Each of a toy quadcopter's four propellers needs a guard that meets a wall before the blades do, and one design must serve all four corners. Datum is the rotor axis at the flat, round mounting face, 20 mm across, with x pointing outward. The face has two pegs, 2 mm across and 2.8 mm high, at x 0.8, y ±6.2, and a 1.35 mm pilot hole at x 6.4; a 5.9 mm bearing tower rises through its middle, and a motor hood begins 9 mm inboard. Blades sweep a radius of 68.5 mm, 14 mm above the face near the hub and 21 to 24 mm at the tips. Walls come from up to 51.5° either side of x and push with 3 N; the carton allows a radius of 97 mm. We need 400,000 a year.

A wall push should bend the guard and let it spring back, so I choose injection-moulded PP. The rim spans 71° to each side of x, beyond the 51.5° asked, and the part is symmetrical so that it fits every corner. Its inner radius is 76 mm, 7.5 mm outside the tips.

Three spokes run low under the blades and bend up near 60 mm radius to bring the rim to blade height. With 3 N acting 20 mm above the hub, the middle spoke sees 60 N·mm, about 14 MPa if it works alone. A 1.4 mm rib underneath stiffens it further. The rim is a channel with 0.8 mm walls, open below, which saves mass.

The pegs locate the hub and one screw holds it. The hub is cut off 6 mm inboard to clear the motor hood.

CAD program (CadQuery, mm):

```python
"""Guard. The rotor axis is z and x points outward; the mounting face lies at z = 9.5, not at 0."""

import math
import cadquery as cq

DRAFT = 1.0
SCREW_HEAD_D = 3.2
CLEAR_D = 1.9
LEAD_IN = 0.3
TURRET = [(13.6, 3.6), (11.2, 6.4), (10.2, 9.5)]  # radius and z up the flank of the seat under the guard; the last pair is the mounting face's edge
TURRET_Z = TURRET[-1][1]
GUARD_T = 3.1
GUARD_HUB_Z = TURRET_Z + GUARD_T / 2
GUARD_LINE = [(0, GUARD_HUB_Z), (12, GUARD_HUB_Z), (60.7, 14.4), (84, 34.2)]
GUARD_TAPER = (GUARD_T, GUARD_T, 3.0, 2.9)
GUARD_KNEE_R, GUARD_EDGE_R = 14, 1.05
RIM_IN, RIM_OUT = 76, 80.2
RIM_WALL, RIM_HOLLOW = 0.8, (3, 64)  # the rim is a channel between these angles, open below
SPOKE_W, SPOKE_ANGLE = 3.4, 71
KEEL_W, KEEL_H, KEEL_SPAN = 1.4, 1.5, (10.6, 75)  # a rib under the middle spoke, from radius to radius
EJECTOR_PADS = [(41, SPOKE_ANGLE, 1.4, 11), (75.2, SPOKE_ANGLE - 1.1, 2, 24.3)]  # under the outer spokes: radius, angle, diameter and z
GUARD_HUB_R, GUARD_HOLE_D, GUARD_HUB_BACK = 10.8, 7.4, -6
GUARD_CORES, GUARD_CORE_D = [(7.4, 40), (6.8, 120)], 3.4  # radius and angle of the pockets under the hub
GUARD_PEGS, PEG_D = [(0.8, 6.2), (0.8, -6.2)], 2.0
GUARD_SCREW_X, GUARD_SCREW_Z = 6.4, 11.2


def polar(r, angle):
    return r * math.cos(math.radians(angle)), r * math.sin(math.radians(angle))


def lean(height, angle=DRAFT):
    """What a drafted face gains over that height."""
    return abs(height) * math.tan(math.radians(angle))


def inset(points, by):
    """A chain of points moved to its left, with mitred corners."""
    ways = [(cq.Vector(b) - cq.Vector(a)).normalized() for a, b in zip(points, points[1:])]
    normals = [cq.Vector(-way.y, way.x) for way in ways]
    pairs = zip([normals[0], *normals], [*normals, normals[-1]])
    return [(cq.Vector(p) + (a + b) * (by / (1 + a.dot(b)))).toTuple()[:2] for p, (a, b) in zip(points, pairs)]


def turned(profile, at=(0, 0)):
    """The solid of revolution of a closed (radius, z) profile, about an upright axis."""
    return cq.Workplane("XZ").polyline(profile).close().revolve(360, (0, 0, 0), (0, 1, 0)).translate((*at, 0))


def post(d, root, tip, at=(0, 0), draft=DRAFT):
    """A drafted round post from z = root to z = tip, where it is d across."""
    return turned([(0, root), (d / 2 + lean(tip - root, draft), root), (d / 2, tip), (0, tip)], at)


def bore(d, mouth, end, at=(0, 0), lead=LEAD_IN):
    """The room of a cored hole with a lead-in at its mouth, d across at half its depth."""
    return turned([(0, mouth), (d / 2 + lead, mouth), (d / 2, mouth + math.copysign(lead, end - mouth)), (d / 2, end), (0, end)], at)


def guard_face(side, less=0.0):
    """Radius and z along the guard's top (1) or underside (-1), or that much inside it."""
    return [inset(GUARD_LINE, side * (t / 2 - less))[k] for k, t in enumerate(GUARD_TAPER)]


def rim_hollows(wall):
    (r0, z0), (r1, z1) = guard_face(1, wall)[-2:]
    roof = [(r, z0 + (z1 - z0) * (r - r0) / (r1 - r0)) for r in (RIM_IN + wall + 0.05, RIM_OUT - wall - 0.05)]
    start, end = RIM_HOLLOW[0] + wall, RIM_HOLLOW[1] - wall
    return (
        cq.Workplane("XZ")
        .polyline([*roof, (roof[1][0] + 0.15, roof[1][1] - 5), (roof[0][0] - 0.15, roof[0][1] - 5)])
        .close()
        .revolve(end - start, (0, 0, 0), (0, 1, 0))
        .rotate((0, 0, 0), (0, 0, 1), start)
        .mirror("XZ", union=True)
    )


def keel():
    """It runs out on the hub's edge and under the rim."""
    _, (_, hub_z), knee, (end_r, end_z) = guard_face(-1)
    start, end = KEEL_SPAN
    foot = [(start, hub_z), (start + 0.8, hub_z - KEEL_H), (knee[0] + 0.5, knee[1] - KEEL_H), (end, knee[1] + (end_z - knee[1]) * (end - knee[0]) / (end_r - knee[0]) + 0.2)]
    side = (
        cq.Sketch()
        .polygon([*foot, (end - 1, foot[-1][1] + 0.5), GUARD_LINE[2], (start, GUARD_HUB_Z), foot[0]])
        .vertices(cq.selectors.NearestToPointSelector((*foot[2], 0)))
        .fillet(GUARD_KNEE_R)
    )
    return cq.Workplane("XZ").placeSketch(side).extrude(KEEL_W / 2, both=True)


def make_guard():
    height = GUARD_LINE[-1][1] + GUARD_T
    apex = -SPOKE_W / 2 / math.sin(math.radians(SPOKE_ANGLE))
    end = SPOKE_ANGLE + math.degrees(math.asin(SPOKE_W / 2 / RIM_OUT))
    plan = (
        cq.Workplane("XY")
        .moveTo(*polar(RIM_OUT, -end))
        .threePointArc((RIM_OUT, 0), polar(RIM_OUT, end))
        .lineTo(apex, 0)
        .close()
        .extrude(height)
        .edges("|Z").edges("not <X")
        .fillet(7)
    )
    off = math.degrees(math.asin(SPOKE_W / 2 / RIM_IN))
    windows = (
        cq.Workplane("XY")
        .moveTo(*polar(RIM_IN, off))
        .threePointArc(polar(RIM_IN, SPOKE_ANGLE / 2), polar(RIM_IN, SPOKE_ANGLE - off))
        .lineTo(*polar(SPOKE_W / 2 / math.sin(math.radians(SPOKE_ANGLE / 2)), SPOKE_ANGLE / 2))
        .close()
        .extrude(height)
        .edges("|Z").edges("not <X")
        .fillet(4.5)
        .mirror("XZ", union=True)
    )
    hub_y = math.sqrt(GUARD_HUB_R**2 - GUARD_HUB_BACK**2)
    hub = (
        cq.Workplane("XY")
        .moveTo(GUARD_HUB_BACK, -hub_y)
        .threePointArc((GUARD_HUB_R, 0), (GUARD_HUB_BACK, hub_y))
        .close()
        .extrude(height)
    )
    plan = (
        plan.cut(windows)
        .union(hub)
        .edges("|Z")
        .filter(lambda e: abs(math.hypot(e.Center().x, e.Center().y) - GUARD_HUB_R) < 0.01)
        .fillet(1.6)
    )

    underside = guard_face(-1)
    section = (
        cq.Sketch()
        .polygon([*underside, *guard_face(1)[::-1], underside[0]])
        .vertices(cq.selectors.BoxSelector((1, 0, -1), (RIM_IN, 50, 1)))
        .fillet(GUARD_KNEE_R)
    )
    guard = (
        cq.Workplane("XZ")
        .placeSketch(section)
        .revolve(360, (0, 0, 0), (0, 1, 0))
        .intersect(plan)
        .faces()
        .filter(lambda f: abs(f.normalAt().z) < 0.01)
        .edges()
        .filter(lambda e: abs(e.tangentAt(0.5).z) < 0.99)
        .fillet(GUARD_EDGE_R)
    )
    guard = guard.cut(rim_hollows(RIM_WALL)).union(keel())
    for r, angle, d, z in EJECTOR_PADS:
        for side in (1, -1):
            guard = guard.union(post(d, z + 1 + 0.9 * d, z, polar(r, side * angle), 3))

    top = TURRET_Z + GUARD_T
    for r, angle in GUARD_CORES:
        for side in (1, -1):
            guard = guard.cut(post(GUARD_CORE_D, TURRET_Z - 1, GUARD_HUB_Z - 0.05, polar(r, side * angle)))
    guard = (
        guard.cut(post(GUARD_HOLE_D, TURRET_Z - 1, top + 1, draft=0))
        .cut(post(CLEAR_D, TURRET_Z - 1, top, (GUARD_SCREW_X, 0), 0))
        .cut(post(SCREW_HEAD_D + 0.3, top + 1, GUARD_SCREW_Z, (GUARD_SCREW_X, 0)))
    )
    for at in GUARD_PEGS:
        guard = guard.cut(bore(PEG_D + 0.2, TURRET_Z, top + 1, at)).cut(post(PEG_D + 1.4, top + 1, top - 0.6, at))
    return guard


result = make_guard()
```
